A helicopter's tail rotor changes pitch when a slider moves along its spinning shaft. This part passes the push from a lever that doesn't turn to the slider that does. Datum: the shaft's axis.

- Ball bearing 10 x 19 x 5 mm, its inner ring fixed on the slider.
- The lever engages a bought ball stud: 5.5 mm ball, M3 thread 4 mm long, ball centre 4 mm from its seating face. The ball's centre must be 18.5 mm below the axis, in the bearing's mid-plane to within 1 mm.
- The ball also keeps this part from turning.
- Travel about 8 mm along the shaft.
- Push or pull up to 130 N at the ball, when the servo stalls.
- Light weight counts, as it sits at the very end of the tail.
- 100 a year, in the open.

It is a small ring with a stem. The stud's ball stands 4 mm off its seat, so the stem ends 14.5 mm below the axis.

I mill it from 7 mm 7075 plate. The ring is 24 mm across and leaves 2.5 mm round the bearing. The seat is 6 mm deep with a 1 mm lip behind it, bored to 19.03 mm so that the bearing goes in with retaining compound. A press fit in so thin a ring could squeeze the bearing.

The stem is 7 mm wide, with an M3 thread from its end. The push acts along the shaft, 6.5 mm outside the ring's rim, so 130 N bends the stem with 0.85 N m: about 15 MPa in a 7 x 7 mm section with its hole. Small fillets join stem and ring.

The offset push also tilts the bearing, with 130 x 18.5 = 2.4 N m at stall. That is the joint's weak point, and a reason to keep the stem short.

The model, in FreeCAD:

```python
"""Slider ring. The shaft's axis is z, and the bearing's mid-plane is z = 0. The stem, which hangs below the axis in the aircraft, points to -y here; DOWN is along the shaft."""

import math
import FreeCAD as App
import Part
from FreeCAD import Vector

DOWN = Vector(0, 0, -1)
LEFT = Vector(0, 1, 0)
BEARINGS = {"6800": (10, 19, 5)}


def bearing_seat(part, bore, shoulder):
    """Cuts a seat with its lead-in, and the smaller hole that goes on behind its shoulder."""
    at, along, d, depth = bore
    r, inner, through = d / 2, round(d) / 2 - shoulder, depth + 10
    part = part.cut(Part.makeCylinder(r, depth, at, along))
    part = part.cut(Part.makeCone(r + 0.3, r, 0.3, at, along))
    return part.cut(Part.makeCylinder(inner, through, at, along))


def ring_plan(radius, width, drop, fillet, z):
    """A disc with a stem to -y, and fillets where they meet."""
    x = width / 2
    cx = x + fillet
    cy = -math.sqrt((radius + fillet) ** 2 - cx ** 2)
    centre = Vector(cx, cy, z)
    to_disc = Vector(-cx, -cy, 0).normalize()
    to_stem = Vector(-1, 0, 0)
    on_disc = centre + to_disc * fillet
    middle = centre + (to_disc + to_stem).normalize() * fillet
    on_stem = centre + to_stem * fillet
    corner = Vector(x, -drop, z)

    def across(p):
        return Vector(-p.x, p.y, p.z)

    edges = [
        Part.Arc(on_disc, Vector(0, radius, z), across(on_disc)).toShape(),
        Part.Arc(across(on_disc), across(middle), across(on_stem)).toShape(),
        Part.LineSegment(across(on_stem), across(corner)).toShape(),
        Part.LineSegment(across(corner), corner).toShape(),
        Part.LineSegment(corner, on_stem).toShape(),
        Part.Arc(on_stem, middle, on_disc).toShape(),
    ]
    return Part.Face(Part.Wire(edges))


RING_T = 7
RING_DROP = 14.5
RING_SEAT = (Vector(0, 0, RING_T / 2), DOWN, BEARINGS["6800"][1] + 0.03, RING_T - 1)
RING_TAP = (Vector(0, -RING_DROP, 0), LEFT, 3, 5.5)

plan = ring_plan(12, 7, RING_DROP, 2.05, -RING_T / 2)
ring = plan.extrude(Vector(0, 0, RING_T))
ring = bearing_seat(ring, RING_SEAT, 1.5)
at, along, d, depth = RING_TAP
ring = ring.cut(Part.makeCylinder(d / 2, depth, at, along))

result = ring.removeSplitter()
Part.show(result)
```
